We need 26 short pull links a year for the little finger of a powered prosthetic hand. The link connects a sliding rod to the finger's first segment and so closes the finger.

Take the rod's pin as datum. Both pins are 2.5 mm hardened dowels, parallel, with centres 15.8 mm apart. At the rod, the link sits in a slot 1.7 mm wide whose floor is 2.8 mm below the pin. At the finger, a boss stands on one side, 0.9 mm from the link's middle plane.

The rod moves straight while the finger's pin travels round the knuckle, so the link swings on both pins at each grasp, about 300 times a day. It pulls with 140 N at most. Expect grease, and some sweat.

The slot settles the thickness: 1.5 mm leaves 0.2 mm in the rod and 0.15 mm beside the boss. The slot's floor settles the eye. With a radius of 2.5 mm it turns 0.3 mm above that floor.

I keep the full 5 mm width from end to end, which makes the outline a plain oblong with round ends. Laser cutting from stainless spring steel 301 needs no tool for 26 pieces. The two holes are drilled and reamed in a jig to 2.55 mm, for a running fit on the dowels.

Beside a hole the section is (5 − 2.55) × 1.5 = 3.7 mm², so 140 N gives 38 MPa. The pin bears on 2.5 × 1.5 mm, at 37 MPa.

The part in FreeCAD (millimetres):

```python
"""Little drive link."""

import FreeCAD as App
import Part
from FreeCAD import Vector

DRIVE_LINK = dict(little=15.8, ring=23.4, middle=27, index=27)
DRIVE_PIN = 2.5
PLAY = 0.05
LINK_T = 1.5


def slot(a, b, width):
    """A face with round ends about a and b, which lie along x."""
    r = width / 2
    (ax, ay), (bx, by) = a, b
    edges = [
        Part.LineSegment(Vector(ax, ay - r, 0), Vector(bx, by - r, 0)).toShape(),
        Part.Arc(Vector(bx, by - r, 0), Vector(bx + r, by, 0), Vector(bx, by + r, 0)).toShape(),
        Part.LineSegment(Vector(bx, by + r, 0), Vector(ax, ay + r, 0)).toShape(),
        Part.Arc(Vector(ax, ay + r, 0), Vector(ax - r, ay, 0), Vector(ax, ay - r, 0)).toShape(),
    ]
    return Part.Face(Part.Wire(edges))


def plate(profile, thickness, holes):
    """A flat piece with round holes (diameter, (x, y))."""
    part = profile.extrude(Vector(0, 0, thickness))
    for d, (x, y) in holes:
        part = part.cut(Part.makeCylinder(d / 2, 3 * thickness, Vector(x, y, -thickness)))
    return part


def drive_link_plan(length):
    return slot((0, 0), (length, 0), 5), LINK_T, [(DRIVE_PIN + PLAY, (x, 0)) for x in (0, length)]


result = plate(*drive_link_plan(DRIVE_LINK['little']))
Part.show(result)
```
